A sliding bar for turning the screw of a bench vise by hand.

- Slides in a 12.5 mm hole across a screw head of 25 mm diameter. It must slide far enough to work by half turns, and must not fall out at either end.
- One end has to pass through the hole at assembly. That end then takes a separate knob, 10 mm long, with an 8 mm bore countersunk to 11.5 mm at 90 degrees, fixed for good.
- Anything on the bar must stay within 14 mm of its axis, because the jaw's nose is there.
- Torque in use: 53 N m, for no more than 400 N of hand force.
- With the work centred, the vise's iron parts may break from about 90 N m. The handle must visibly bend well before that.
- Gripped with oily hands; some damp.
- 4,000 a year.

Hand force sets the length and the overload rule sets the diameter. With its knob the handle is 165 mm long. Slid right out, the far ball's centre is 137.5 mm from the screw's axis, so 53 N m takes about 385 N.

The rod is 11 mm mild steel, S235, normalised after drawing and ordered with a yield of 250 to 330 MPa. It is bent most where it leaves the head, 125 mm from the hand. It folds there when its whole section yields, at 250 x 222 mm³ = 55.5 N m for the softest bar and 330 x 222 mm³ = 73 N m for the hardest, or 61 to 81 N m on the screw. That is above the 53 N m of use, and even the hardest bar folds 9 N m before the iron may break. At 53 N m the skin yields a little, and in the softest bar leaves a set of about 0.1 mm at the ball, too small to see.

A 12 mm rod would be too strong. With a yield of 300 MPa its skin begins to yield at 300 x 170 mm³ = 51 N m, or 56 N m on the screw, but that is too slight a bend to see. It folds only at 300 x 288 mm³ = 86 N m, or 95 N m on the screw, and gives no warning before the iron may break. Nor is 11 mm enough without the normalising: 300 MPa is only the least that cold-drawn bar gives. Bar from stock often has 400 MPa, and would fold only at 98 N m on the screw. A harder steel would bend later and lose this warning.

The rod has 1.5 mm of play in the 12.5 mm hole, and can rock. The jaw's nose is close only up to 40 mm from the screw's axis. There the rocking moves a ball by 2.4 mm, so that its side comes 11 mm from the hole's axis, within the 14 mm allowed.

One ball, 17.5 mm across with a flat tip, is upset on the rod itself. The other end has a turned 7.9 mm spigot that goes through the knob and is riveted over into its countersink, flush with the tip. The handle is zinc plated before riveting.

The part in OpenSCAD (millimetres):

```openscad
// Handle. A rod along Z with a ball at one end; the spigot at the other is riveted flush into the knob.

$fn = 96;

HANDLE_D = 11; // folds before the vise's iron may break, if normalised S235 with a yield of 250 to 330 MPa
HANDLE_L = 165;
BALL_D = 17.5;
BALL_TIP = 5;
SPIGOT_D = 7.9;
KNOB_SINK = 11.5;

ball_flat_r = sqrt(pow(BALL_D / 2, 2) - pow(BALL_TIP, 2));
bottom = -HANDLE_L / 2;
top = HANDLE_L / 2;

ball_angle = atan2(BALL_TIP, ball_flat_r);
ball_steps = 24;

module handle() {
    rotate_extrude()
        polygon(concat(
            [[0, bottom]],
            [for (i = [0 : ball_steps])
                let (a = ball_angle * (2 * i / ball_steps - 1))
                [BALL_D / 2 * cos(a), bottom + BALL_TIP + BALL_D / 2 * sin(a)]],
            [
                [HANDLE_D / 2, bottom + 2 * BALL_TIP],
                [HANDLE_D / 2, top - 2 * BALL_TIP],
                [SPIGOT_D / 2, top - 2 * BALL_TIP],
                [SPIGOT_D / 2, top - (KNOB_SINK - SPIGOT_D) / 2],
                [KNOB_SINK / 2, top],
                [0, top]
            ]
        ));
}

handle();
```
